The lid of an outdoor robot is level at the back and falls by 15° in front. Rails for equipment run along both sides of the level part; this part continues them down the slope and stiffens it.

- The level rail is 20 x 20 mm slotted profile, slot 6, and meets this part end to end above the bend.
- The slope is 182 mm long. Distances below run down it from the bend.
- M5 screws come up through the 2 mm lid at 60 and 120 mm, on the rail's centre line.
- A joining plate lies on the outer side, with M5 screws at 8 and 30 mm, 10 mm above the lid.
- A 0.8 kg lidar stands on the slope between the two rails; bumps triple its weight.
- Outdoors; four pieces a year.

Screws arrive from below and from the side, and later equipment from above. Slotted profile takes M5 nuts on all four faces without any drilling, and the same 20 x 20 section lines up with the level rail. So the part is a sawn length of bought, black anodised 6063.

At the bend, both rails are cut at half the angle, 7.5°. The slots then meet on one plane, with no wedge-shaped gap.

The rail reaches 150 mm down the slope. That takes in the last screw at 120 mm and leaves 32 mm to the lid's front edge. The mitre makes the centre line 151.3 mm long. The lidar weighs only about 24 N even at three times its weight, so the section is chosen to match and not for strength. The sawn ends stay bare.

The model, in FreeCAD:

```python
"""Ramp rail. z runs down the slope and x points up from the lid.

z = 0 is where the centre line meets the mitre, 1.3 mm before the bend, so a place in the brief lies at its distance + 1.3.
"""

import math
import FreeCAD as App
import Part
from FreeCAD import Vector

SLOPE = 15
PROFILE = 20
CORE_D = 4.2
SLOT = ((3.1, 0), (3.1, 1.8), (5.8, 1.8), (5.8, 3.2), (2.5, 6.5))
HALF = PROFILE / 2
RAMP_L = 150


def sin(degrees):
    return math.sin(math.radians(degrees))


def cos(degrees):
    return math.cos(math.radians(degrees))


def tan(degrees):
    return math.tan(math.radians(degrees))


def profile_outline():
    """The slotted section, corner by corner."""
    side = [(HALF, HALF - 1), (HALF - 1, HALF),
            *((u, HALF - depth) for u, depth in SLOT), *((-u, HALF - depth) for u, depth in reversed(SLOT))]
    return [(x * cos(turn) - y * sin(turn), x * sin(turn) + y * cos(turn)) for turn in range(0, 360, 90) for x, y in side]


def profile(length, mitre=0):
    """A length of profile along z from 0; a mitre tips the cut at z = 0 about y."""
    points = [Vector(x, y, -HALF) for x, y in profile_outline()]
    bar = Part.Face(Part.makePolygon(points + points[:1])).extrude(Vector(0, 0, length + HALF))
    core = Part.makeCylinder(CORE_D / 2, length + PROFILE, Vector(0, 0, -HALF - 1))

    rise = PROFILE * tan(mitre)
    waste = Part.Face(Part.makePolygon([
        Vector(-PROFILE, -PROFILE, -rise),
        Vector(PROFILE, -PROFILE, rise),
        Vector(PROFILE, -PROFILE, -PROFILE),
        Vector(-PROFILE, -PROFILE, -PROFILE),
        Vector(-PROFILE, -PROFILE, -rise),
    ])).extrude(Vector(0, 2 * PROFILE, 0))
    return bar.cut(core).cut(waste)


MITRE_GAIN = HALF * tan(SLOPE / 2)

result = profile(RAMP_L + MITRE_GAIN, -SLOPE / 2)
Part.show(result)
```
